A child presses this part through fur and stuffing to work a small switch. It sits in a round cup, closed by a ring.

Datum: the button's axis, and the level of the switch's plunger at rest. The cup's bore is 19 mm. The ring's underside is 1.2 mm above the datum; the ring is 1.5 mm thick and its hole is 16 mm. The plunger is 3.5 mm across. Between it and you goes a silicone buffer, 4 mm in diameter and 3 mm long, which has to stay with the button. Six posts, 2.2 mm thick, stand on a 9 mm radius, 1.7 mm below the datum, and stop the stroke.

A palm must be able to press the button home without the ring getting in the way. The worst press is 100 N. It must never come out through the ring. Three go in each toy, 90,000 a year.

The stroke sets the height. The cap is 4.5 mm high, so it stands 1.8 mm above the ring and is still 0.1 mm proud after 1.7 mm of travel.

It is an injection moulded ABS cap, 15.5 mm across, which leaves about 0.2 mm of play in the ring. A flange 18.6 mm across and 1.2 mm thick keeps it in, overlapping the ring's hole by 1.3 mm, or 0.6 mm at its one flat. The same flange lands on the six posts. They share about 15 mm² with it, so 100 N gives about 7 MPa and the switch is spared.

Inside, the cap is cored out to 1.5 mm walls. A small collar under the top has a 3.6 mm bore, which grips the 4 mm buffer by 0.4 mm, so no glue is needed. The upper edge is rounded to 1.5 mm, since it is felt through the fur.

One side of the flange is cut flat by 0.7 mm. The mould's gate sits there, and its scar cannot rub in the cup.

CAD program (FreeCAD, mm):

```python
"""Capsule button."""

from math import radians, tan

import FreeCAD as App
import Part
from FreeCAD import Vector

THIN = 1.5
RIB_DRAFT = 0.6
ROOT_R = 0.5
GATE_FLAT = 0.7
BOOT_GRIP = 0.4
CUP_BORE_R = 9.5
BUTTON_R = 7.8
BUTTON_FLANGE_T = 1.2
BUTTON_H = 4.5
BUFFER_D = 4
FAR = 400


def post(d, height, draft=RIB_DRAFT):
    """A round post or core pin along z: d across at its tip, growing toward its root by the draft."""
    return Part.makeCone(d / 2 + height * tan(radians(draft)), d / 2, height)


def eased(core, height, radius=ROOT_R):
    """A core of the mould with its tip rounded: it leaves a fillet in the moulding."""
    return core.makeFillet(radius, [e for e in core.Edges if abs(e.CenterOfMass.z - height) < 0.01])


part = post(2 * BUTTON_R - 0.1, BUTTON_H)
part = part.makeFillet(1.5, [e for e in part.Edges if abs(e.CenterOfMass.z - BUTTON_H) < 0.01])
part = part.fuse(Part.makeCylinder(CUP_BORE_R - 0.2, BUTTON_FLANGE_T)).removeSplitter()
# the gate's scar stands clear of the cup
part = part.cut(Part.makeBox(FAR, 2 * FAR, 2 * FAR, Vector(CUP_BORE_R - 0.2 - GATE_FLAT, -FAR, -FAR)))
part = part.cut(eased(post(2 * (BUTTON_R - THIN), BUTTON_H - THIN), BUTTON_H - THIN))

# seat of the buffer
seat = Vector(0, 0, BUTTON_H - THIN - 1)
part = part.fuse(Part.makeCylinder(BUFFER_D / 2 + 1, 1, seat)).removeSplitter()
part = part.cut(Part.makeCylinder((BUFFER_D - BOOT_GRIP) / 2, 1, seat))

result = part.removeSplitter()
Part.show(result)
```
